If an indoor cart drives its upper body into a bed frame, it starts to lean over one axle. A fixed leg near each corner must then land and lift the driving wheels out of grip.

- The leg hangs from a steel rail 30 mm wide, whose underside is 95 mm above the floor. The rail ends 13 mm beyond the leg's centre.
- On level floor the sole must be 18 mm up, to pass door sills.
- The sole is a bought plastic glide, 5 mm thick, chosen to suit the leg.
- When it lands, a leg takes 170 N along its length and 120 N across it, at the sole.
- Wet floors and disinfectant.
- 80 legs a year.

95 mm to the rail, less 18 mm of floor clearance and 5 mm of glide, leaves a leg 72 mm long. It is a short cantilever: 120 N at 77 mm below the rail gives 9.2 N m at the root.

Square steel tube, 20 x 20 x 1.2 mm, has a section modulus of about 510 mm³. That makes 18 MPa in bending, far below the steel's yield of 235 MPa. An open end also takes a standard ribbed glide without any machining.

The 20 mm width stays inside the 30 mm rail on both sides, which leaves room for a fillet weld, and stops 3 mm short of the rail's end. A square saw cut at both ends is the only work on the piece before it is welded and painted with the frame.

The model, in CadQuery:

```python
"""Anti-tip leg. z = 0 is its lower end, which takes the glide, 23 mm above the floor; its upper end meets the rail."""

import cadquery as cq

TUBE, TUBE_T, TUBE_R = 20, 1.2, 2
LOW_RAIL_Z = 105
GLIDE_Z = 18
GLIDE_T = 5
LEG_Z = GLIDE_Z + GLIDE_T
LEG_L = LOW_RAIL_Z - TUBE / 2 - LEG_Z

bore = (
    cq.Workplane("XY")
    .rect(TUBE - 2 * TUBE_T, TUBE - 2 * TUBE_T)
    .extrude(LEG_L)
    .edges("|Z")
    .fillet(TUBE_R - TUBE_T)
)

result = (
    cq.Workplane("XY")
    .rect(TUBE, TUBE)
    .extrude(LEG_L)
    .edges("|Z")
    .fillet(TUBE_R)
    .cut(bore)
)
```
